Design the push key for three of the functions on a height gauge's front panel. Datum: the key's axis, at the inner face of the housing wall; outwards is positive.

The key works in a round opening of 6.5 mm, which runs from 0 to 2.3 mm, where a raised ring ends. Behind the wall, ribs stand 4.9 mm from the axis. A rubber dome with a flat top 4.8 mm across pushes the key outwards. Its top would rest at −0.75 mm if free, and it should be held at −1.0 mm so that the key never rattles.

The stroke is 0.5 mm at about 1.5 N. A fingertip must find the key without looking and still feel it above the ring when it is pressed. The key must not come out through the front. Fingers are often oily. Three per gauge makes 12,000 a year, in two colours.

The key's shank is 6.2 mm across, which leaves 0.15 mm all round in the opening. It stands 3.8 mm above the wall's inner face, so 1.5 mm above the ring, and still 1 mm when pressed. The top edge is rounded to 1.4 mm for the fingertip.

A flange of 7.8 mm behind the wall overlaps the opening by 0.65 mm all round and keeps the key in. It is 1 mm thick, which puts its underside at −1.0 mm and squeezes the dome by the wanted 0.25 mm. It also clears the ribs by 1 mm.

A 3 mm hole from below brings the thick shank down to walls of about 1.6 mm and a 1.8 mm roof, so the visible top does not sink. The dome's 4.8 mm top still bears on the ring of plastic round the hole.

Injection moulded ABS gives both colours from one mould. The shank has 1° of draft, and the gate mark is on the hidden flange.

The model, in build123d:

```python
"""Round key."""

from build123d import *

WALL = 1.8
ROUND_KEY = (6.2, 6.2)
KEY_FLANGE = 1
CUT = Mode.SUBTRACT


def size(span):
    return span[1] - span[0]


def rounds(places, d, span, taper=0, mode=Mode.ADD, plane=Plane.XY):
    """Feature: bosses or holes, extruded over a span along the plane's normal."""
    with BuildSketch(plane.offset(span[0])) as sketch:
        with Locations(*places):
            Circle(d / 2)
    extrude(sketch.sketch, amount=size(span), taper=taper, mode=mode)


def top_edges(builder):
    return builder.faces().sort_by(Axis.Z)[-1].outer_wire().edges()


def key_outline(shape, more=0):
    with BuildSketch() as sketch:
        Circle(shape[0] / 2 + more) if shape == ROUND_KEY else SlotOverall(shape[0] + 2 * more, shape[1] + 2 * more)
    return sketch.sketch


shape = ROUND_KEY
height = 3.8
crown = 1.4

with BuildPart() as key:
    extrude(key_outline(shape), amount=height, taper=1)
    fillet(top_edges(key), crown)
    extrude(key_outline(shape, 0.8), amount=-KEY_FLANGE)
    if shape == ROUND_KEY:
        rounds([(0, 0)], 3, (-KEY_FLANGE, height - WALL), 2, CUT)

result = key.part
```
